The rim of a steriliser's domed lid drops into a round collar with a mouth of 460 mm. Heights here are from the collar's sealing land. The lid rests on the land through 3 mm retainers, held up into this ring by 24 M3 screws, evenly spaced at a radius of 220 mm. They clamp a silicone seal whose foot is 2.5 mm thick and lies between radii 200 and 216 mm; it should be squeezed by a fifth.

Six locking segments slide on the ring's upper face at 13 mm. A cam ring above them has an inner radius of 188.3 mm. Twelve M6 screws enter from above at a radius of 221 mm, in pairs 4.5° apart every 60°. The dome, 5 mm thick with an inside radius of 180 mm, is welded on at 31 mm. Steam at 2.9 bar and 140 °C lifts the lid with 37 kN against the segments. 300 are made a year.

Sealing, locking and the dome all meet here, so the faces must be true to each other. The ring is cut from 316 plate and milled from both sides.

Its flange lies between 3 and 13 mm, so it is 10 mm thick. The outer radius of 227 mm leaves 3 mm in the collar's mouth. An upright hub, 180 to 188 mm in radius, rises inside the cam ring to the dome and gives its 5 mm wall a ledge to weld on.

The seal's groove is 2 mm deep, which squeezes the 2.5 mm foot by 0.5 mm. It leaves 8 mm of flange. Taken as a cantilever from there to the rim, the flange carries about 30 N/mm over 27 mm, or 75 MPa, about half the yield of 316, which is some 160 MPa at 140 °C. Both sets of screws are tapped straight into the flange, with 4 mm of metal between neighbouring threads.

CAD program (OpenSCAD, mm):

```openscad
// Lid ring. Its underside lies on z = 0, 3 mm above the collar's sealing land.
// The constants that end in _Z count from a level 741 mm below that land.

$fn = 96;
RING_FN = 360;

ARM_X = 118;
RING_R = 227;
HUB_R = 188;
HUB_BORE = 180;
RING_Z = 744;
DECK_Z = 754;
LINER_Z = 772;
SEAL_IN = 200;
SEAL_OUT = 216;
SEAL_FOOT = 2;
RETAINERS = 8;
SCREW_R = 220;
SCREW_STEP = 15;
SEGMENTS = 6;
BOLT_R = 221;
BOLT_SKEW = asin(ARM_X / BOLT_R) - 30;

function polar(r, angle) = [r * cos(angle), r * sin(angle)];

// Holes that are centred on the places.
module bore(d, places, length = 30) {
    linear_extrude(length, center = true)
        for (p = places)
            translate(p) circle(d = d);
}

// A piece revolved from (radius, z) corners.
module turned(outline) {
    rotate_extrude($fn = RING_FN) polygon(outline);
}

SEGMENT_AT = [for (k = [0 : SEGMENTS - 1]) 30 + 360 / SEGMENTS * k];
LID_BOLTS = [for (angle = SEGMENT_AT, skew = [BOLT_SKEW, -BOLT_SKEW]) polar(BOLT_R, angle + 30 + skew)];
RETAINER_SCREWS = [for (k = [0 : 3 * RETAINERS - 1]) polar(SCREW_R, SCREW_STEP * k)];

deck = DECK_Z - RING_Z;
top = LINER_Z - RING_Z;

difference() {
    turned([
        [HUB_BORE, 0], [SEAL_IN, 0], [SEAL_IN, SEAL_FOOT], [SEAL_OUT, SEAL_FOOT], [SEAL_OUT, 0],
        [RING_R, 0], [RING_R, deck], [HUB_R, deck], [HUB_R, top], [HUB_BORE, top]
    ]);
    bore(3, RETAINER_SCREWS);
    bore(6, LID_BOLTS);
}
```
